Two screw heads sit in a pocket in a robot's knee, and this cover hides them. It must push in by hand and come out again for service.

Datum: the centre of the pocket's floor. The pocket is a squarish oval, 15.2 × 8.2 mm at the floor and 0.1 mm larger at its mouth, 2.4 mm further out. The screw wells are 4.2 mm across there, centred 3.7 mm to the left and right. Between them two slots, 2.2 mm wide, run inward from the floor, spanning 1.5 to 3.4 mm above and below the centre. At each slot's outer side, a ledge ends 8.5 mm behind the floor, with free space beyond.

It carries no working load, only knocks and fingers. It may stand up to 1 mm proud of the knee. Each robot has two knees, so 200,000 a year are needed.

A cover that snaps in and out needs some spring, and ABS has enough for it. The pad is 15 × 8 mm at the floor, 0.1 mm clear all round, and its rounded face stands 0.5 mm proud of the knee.

The hooks have to pass between the screw wells, which leave 3.2 mm, so each is 2 mm wide. They are 1.2 mm thick and reach 8.5 mm to the ledges. With 0.6 mm barbs each hook bends by 0.58 mm on the way in: 1.5 × 1.2 × 0.58 / 8.5² = 1.4 % strain, low enough for repeated use.

The barbs' holding flanks are sloped, so a firm pull cams them off the ledges. The pad's smooth edge gives nothing to pull on, though: it stands only about 0.5 mm out of the knee and tapers outward, so a plain pad would miss the need to come out for service. A 1.6 mm hole therefore goes right through, 3.7 mm to one side of the centre. A 2 mm tapping screw, turned a few threads into it, is the handle, and its tip has room in the screw well behind. The two hooks face away from each other, up and down, and the pad fits either way up, with its hole over one well or the other.

The part in FreeCAD (millimetres):

```python
"""Knee pad. The centre of the pocket's floor lies at x = 0, y = -17.7, z = 41.5; +y runs into the knee, +z up."""

import math
import FreeCAD as App
import Part
from FreeCAD import Vector

DRAFT = 0.6  # degrees, on the hooks' inner faces
FIT = 0.1
BARB, BARB_RAMP, BARB_NOSE = 0.6, 55, 1.8  # snap hooks: height, angle of the flank that lets go, length
KNEE_Z = 41.5
KNEE_PLAN, KNEE_PAD, KNEE_SEAT = (-12, 10.7, 8.1), (7.5, 4), -17.7
KNEE_HOOK, KNEE_CATCH = (2, 1.2, 3.4), -9.2  # width, thickness and outer face of a hook
PULL_X, PULL_D = 3.7, 1.6  # hole over a screw well, for a 2 mm tapping screw that pulls the pad out
SLOPE = math.tan(math.radians(DRAFT))


def hook(root, catch, wide, thick, face, barb=BARB, nose=BARB_NOSE, flank=BARB_RAMP):
    """A snap arm along +y. Its barb rises above z = face, with a ramp that bears on a ledge's end at y = catch."""
    ramp, tip = math.tan(math.radians(90 - flank)), catch + nose
    foot = catch - FIT * ramp
    points = [(root, face - thick - (tip - root) * SLOPE), (tip, face - thick), (tip, face), (foot + barb * ramp + nose / 6, face + barb),
              (foot + barb * ramp, face + barb), (foot, face), (root, face)]
    outline = Part.makePolygon([Vector(-wide / 2, y, z) for y, z in points + points[:1]])
    return Part.Face(outline).extrude(Vector(wide, 0, 0))


def quarter(a, b, full_a, full_b, count):
    """Evenly spaced points from (a, 0) to (0, b). Fullness 2 is an ellipse, 8 nearly square."""
    fine = [(a * math.cos(t) ** (2 / full_a), b * math.sin(t) ** (2 / full_b)) for t in (k * math.pi / 600 for k in range(300))] + [(0, b)]
    run = [0]
    for p, q in zip(fine, fine[1:]):
        run.append(run[-1] + math.dist(p, q))
    points, i = [], 0
    for k in range(count):
        s = run[-1] * k / count
        while run[i + 1] <= s:
            i += 1
        part = (s - run[i]) / (run[i + 1] - run[i])
        points.append(tuple(p + (q - p) * part for p, q in zip(fine[i], fine[i + 1])))
    return points + [(0, b)]


def oval(quarters, count, start=0):
    """A closed outline from four quarters, anticlockwise, count points in each."""
    q = [quarter(*sizes, count) for sizes in quarters]
    points = [*q[0][:-1], *((-u, v) for u, v in q[1][:0:-1]), *((-u, -v) for u, v in q[2][:-1]), *((u, -v) for u, v in q[3][:0:-1])]
    return points[start:] + points[:start]


def ring(points):
    curve = Part.BSplineCurve()
    curve.interpolate(Points=[Vector(*p) for p in points], PeriodicFlag=True, Parameters=[float(k) for k in range(len(points) + 1)])
    return Part.Wire([curve.toShape()])


def ruled(*loops):
    return Part.makeLoft([ring(loop) for loop in loops], True, True)


def knee_round(grow=0.0):
    y, wide, deep = KNEE_PLAN
    return ruled(*([(u, y + v, KNEE_Z + z) for u, v in oval([(wide + grow, deep + grow, 2.8, 2.8)] * 4, 6, 6)] for z in (-10, 10)))


def knee_oval(y, wide, high, full):
    return [(u, y, KNEE_Z + v) for u, v in oval([(wide, high, full, full)] * 4, 7, 21)]


pad = ruled(*(knee_oval(y, KNEE_PAD[0] - less, KNEE_PAD[1] - less, 4) for y, less in ((KNEE_SEAT, 0), (KNEE_SEAT - 4, 0.3))))
pad = pad.common(knee_round(0.5))
arm = hook(KNEE_SEAT, KNEE_CATCH, *KNEE_HOOK)
pad = pad.fuse([arm.rotated(Vector(0, 0, 0), Vector(0, 1, 0), turn).translated(Vector(0, 0, KNEE_Z)) for turn in (0, 180)]).removeSplitter()
pad = pad.cut(Part.makeCylinder(PULL_D / 2, 5, Vector(PULL_X, KNEE_SEAT + 1, KNEE_Z), Vector(0, -1, 0)))

result = pad
Part.show(result)
```
